Sizes in mm, from the face that seats on the gearhead, positive toward the rotor.

- Carries the stator and rotor bearings of a 45 mm outer-rotor motor.
- Gearhead: bore 14 H6, 8.5 long; three M3 screws on a 22 circle at 90/210/330 degrees, entering by 4; a 35.5 recess, 1.5 deep, round the seat.
- Bearings 4 x 9 x 4 at -3 to 1 and 19.8 to 23.8; an 8.6 spring between them pushes both outward.
- Stator: bore 13 with a flat 6 from the axis at 90 degrees, from 11.6 to 22.8.
- Circuit board: front at 5.0, bore 15.3, with 0.2 film before it. Three M2 x 5 screws at radius 14.5, 105/225/315 degrees, seated at 2.4.
- Six live 1 mm pins at radius 9.7, 120/150/180/240/270/300 degrees, reach forward to 4.0.
- A 6.8 rotor hub turns behind 23.8.
- 0.5 N·m, 13 W; 2,000 a year.

Heat and alignment both favour one piece. I turn flange and tube together from aluminium 6061-T6, so past the stator's bond its 13 W meet no joint before the seat. Nose, face and bearing bore are finished in one chucking.

A straight 9.02 mm bore takes both bearings and the spring. At its end a 0.8 mm lip stops the rear bearing. The lip's 7.8 mm opening clears the rotor hub by 0.5 mm.

The tube is 12.95 mm outside, which leaves a film of bond under the stator. A 15 mm collar sets the stator's height, and a milled flat sets its angle. The wall is still 1.5 mm at the flat. Over about 10 mm of bond, 0.5 N·m makes roughly 0.2 MPa of shear.

The plate is 4.8 mm thick, so the M3 screws end 0.8 mm short of the film. Counterbores hide the M2 heads below the seat. Windows of 3.5 mm leave 1.25 mm of air round each live pin.

The part in FreeCAD (millimetres):

```python
"""Motor flange."""

from math import cos, radians, sin
import FreeCAD as App
import Part
from FreeCAD import Vector

EDGE, MOUTH, LEAD_IN = 0.2, 0.3, 0.4  # broken edges; chamfers of small and of large fits
SLIP = 0.01
BOND = 0.02
HOUSING_L = 33
RELIEF, RELIEF_W = 0.4, 1
RING_L = 14
RING_AT = HOUSING_L
ADAPTER_L = 8
GASKET_T = 0.3  # drawn as cut, before the screws squeeze it by about 15%
ADAPTER_AT = RING_AT + RING_L + GASKET_T
ADAPTER_BORE, NOSE_H = 14, 2.5  # the bore lets the sun pass and centres the motor's nose
BOSS_D = 35
BOSS_IN = 1.5
MOTOR_PCD = 22
MOTOR_M = 3
MOTOR_ANGLE = 90
FLANGE_AT = ADAPTER_AT + ADAPTER_L - BOSS_IN
FLANGE_D = 45
FLANGE_T, BOSS_H = 4.8, 1.7
TUBE_D, TUBE_PLAY, TUBE_FLAT, COLLAR_D = 13, 0.05, 6, 15  # the stack is bonded on the tube, against the collar, and clocked by the flat
TUBE_LIP_D, TUBE_LIP_T = 7.8, 0.8
SMALL_SEAT_D = 9
BOARD_T = 1.6
FILM_T = 0.2
BOARD_AT = FLANGE_AT + FLANGE_T + FILM_T
BOARD_BACK_AT = BOARD_AT + BOARD_T
POST_R, PHASE_POST_ANGLES, STAR_POST_ANGLES = 9.7, (240, 270, 300), (120, 150, 180)  # pins for the winding's ends
POST_WINDOW = 3.5
NUT_R, NUT_ANGLES = 14.5, (105, 225, 315)  # two screws hold the root of the tab; the board fits one way only
BOARD_SCREW_HOLE = 2.4
BOARD_SCREW_BORE = 4.2
BOARD_SCREW_SEAT = 2.4
STACK_AT = BOARD_BACK_AT + 5
CUP_AT = 62.5
MAGNET_L = 15
MAGNET_SET_BACK = 0.1
SEAT_DEPTH = MAGNET_SET_BACK + MAGNET_L
HUB_AT = CUP_AT + SEAT_DEPTH
TUBE_L = HUB_AT + TUBE_LIP_T - FLANGE_AT


def polar(r, angle):
    return Vector(r * cos(radians(angle)), r * sin(radians(angle)), 0)


def circle_of(diameter, count, start=0):
    return [polar(diameter / 2, start + 360 * k / count) for k in range(count)]


MOTOR_HOLES = circle_of(MOTOR_PCD, 3, MOTOR_ANGLE)
POST_HOLES = [polar(POST_R, angle) for angle in PHASE_POST_ANGLES + STAR_POST_ANGLES]
NUT_HOLES = [polar(NUT_R, angle) for angle in NUT_ANGLES]


def chamfered(corners):
    """Corners (diameter, z) or (diameter, z, chamfer) of a turned outline, as points (radius, 0, z)."""
    plain = [Vector(c[0] / 2, 0, c[1]) for c in corners]
    points = []
    for k, corner in enumerate(corners):
        sides = (plain[k - 1], plain[(k + 1) % len(plain)]) if len(corner) > 2 else ()
        points += [plain[k] + (side - plain[k]).normalize() * corner[2] for side in sides] or [plain[k]]
    return points


def half_section(corners):
    """The face that a turned piece is revolved from."""
    points = chamfered(corners)
    return Part.Face(Part.makePolygon(points + points[:1]))


COLLAR_Z = STACK_AT - FLANGE_AT
FLANGE_FRONT = [(SMALL_SEAT_D + BOND, -NOSE_H, MOUTH), (ADAPTER_BORE - SLIP, -NOSE_H, LEAD_IN), (ADAPTER_BORE - SLIP, 0),
                (BOSS_D, 0, LEAD_IN), (BOSS_D, BOSS_H), (FLANGE_D, BOSS_H, EDGE)]
FLANGE_BACK = [(FLANGE_D, FLANGE_T, EDGE), (COLLAR_D, FLANGE_T), (COLLAR_D, COLLAR_Z, EDGE),
               (TUBE_D - RELIEF, COLLAR_Z), (TUBE_D - RELIEF, COLLAR_Z + RELIEF_W),  # relief, so that the stack lies flat on the collar
               (TUBE_D - TUBE_PLAY, COLLAR_Z + RELIEF_W), (TUBE_D - TUBE_PLAY, TUBE_L, LEAD_IN)]
FLANGE_BORE = [(TUBE_LIP_D, TUBE_L), (TUBE_LIP_D, TUBE_L - TUBE_LIP_T), (SMALL_SEAT_D + BOND, TUBE_L - TUBE_LIP_T)]

flange = half_section(FLANGE_FRONT + FLANGE_BACK + FLANGE_BORE).revolve(Vector(0, 0, 0), Vector(0, 0, 1), 360)

cuts = [Part.makeBox(TUBE_D, TUBE_D, TUBE_L, Vector(-TUBE_D / 2, TUBE_FLAT - TUBE_PLAY / 2, COLLAR_Z))]
for p in MOTOR_HOLES:
    cuts.append(Part.makeCylinder(MOTOR_M / 2, FLANGE_T, p))
    cuts.append(Part.makeCone(MOTOR_M / 2 + MOUTH, MOTOR_M / 2, MOUTH, p))
for p in NUT_HOLES:
    cuts.append(Part.makeCylinder(BOARD_SCREW_HOLE / 2, FLANGE_T, p))
    cuts.append(Part.makeCylinder(BOARD_SCREW_BORE / 2, BOARD_SCREW_SEAT, p))
for p in POST_HOLES:
    cuts.append(Part.makeCylinder(POST_WINDOW / 2, FLANGE_T, p))

for tool in cuts:
    flange = flange.cut(tool)

result = flange.removeSplitter()
Part.show(result)
```
